Two Peltier modules, 40 mm square at x ±21.75, give their heat to this part, which also carries them and a 0.7 kg tube block on a platform circling at 1,500 rpm. It should pass heat to fan-driven air at about 0.5 K/W. Positions count from its centre, heights from the platform, which is 140 mm wide and has M4 screw points at (±57.5, -32) and (±57.5, 4). Three bearing pins end level with the platform's top. Air flows along y into a fixed funnel 106 mm wide, which comes within 41.2 mm of the centre. M3 screws at (±21.75, ±26) clamp the modules with 500 N each. A thermal cut-out, 6 x 20 mm, goes in from the front, near the hot face. Keep the height under 27 mm. Number a year: 3,000.

Fins that run straight through along the air flow make this a constant section, so it is extruded in 6063, sawn to 80 mm and drilled; the top is faced flat for the modules. At 80 mm it stays 1.2 mm off the funnel.

Under a 5 mm base hang 22 fins, 1.3 mm thick and 18.2 mm high at 4.35 mm pitch. Their surface is 22 x 2 x 18.2 x 80 = 64,000 mm², so 0.5 K/W needs about 31 W/m²K, which is to be tested. The 3 mm gaps are wide enough for the extrusion die.

The fins stop 1 mm above the platform, to clear the pins. Side legs and 4 mm feet carry the load instead.

The clamp screws fall midway between fins, so they can run through the base without hitting one. In the middle the base thickens to a 9 mm spine, because a 6.2 mm hole for the cut-out doesn't fit in 5 mm.

The model, in build123d:

```python
"""Heat sink."""

from build123d import *

CUT = Mode.SUBTRACT


def grid(x, y):
    return [(i * x, j * y) for i in (-1, 1) for j in (-1, 1)]


SINK_W, SINK_L, SINK_H, SINK_BASE, SINK_LEG, SINK_FOOT, FOOT_T = 105, 80, 24.2, 5, 3, 124, 4
FINS, FIN_T, FIN_PITCH, FIN_GAP, SPINE_H = 22, 1.3, 4.35, 1, 9  # the spine takes the hot side's cut-out
SINK_HOLES = [(x, y) for x in (-57.5, 57.5) for y in (-32, 4)]
PELTIER_X = 5 * FIN_PITCH
CLAMP_HOLES = grid(PELTIER_X, 26)
CUTOUT_D = 6
PROBE_L = 20


def sink_section(stock=0):
    with BuildSketch() as section:
        standing = (Align.CENTER, Align.MIN)
        Rectangle(SINK_W, SINK_H + stock, align=standing)
        Rectangle(SINK_FOOT, FOOT_T, align=standing)
        Rectangle(SINK_W - 2 * SINK_LEG, SINK_H - SINK_BASE, align=standing, mode=CUT)
        with Locations((0, FIN_GAP)), GridLocations(FIN_PITCH, 0, FINS, 1):
            Rectangle(FIN_T, SINK_H - SINK_BASE - FIN_GAP, align=standing)
        with Locations((0, SINK_H - SPINE_H)):
            Rectangle(3 * FIN_PITCH, SPINE_H, align=standing)
        fillet([v for v in section.vertices() if v.Y < SINK_H], 0.5)
    return section.sketch


with BuildPart() as sink:
    extrude(Plane.XZ * sink_section(), SINK_L / 2, both=True)
    with Locations(Pos(0, 0, SINK_H)), Locations(*CLAMP_HOLES):
        Hole(1.5, SINK_BASE + 1)
    with Locations(*SINK_HOLES):
        Hole(2.25)
    with Locations(Plane.XZ.offset(SINK_L / 2)), Locations((0, SINK_H - SPINE_H / 2)):
        Hole(CUTOUT_D / 2 + 0.1, PROBE_L)

result = sink.part
```
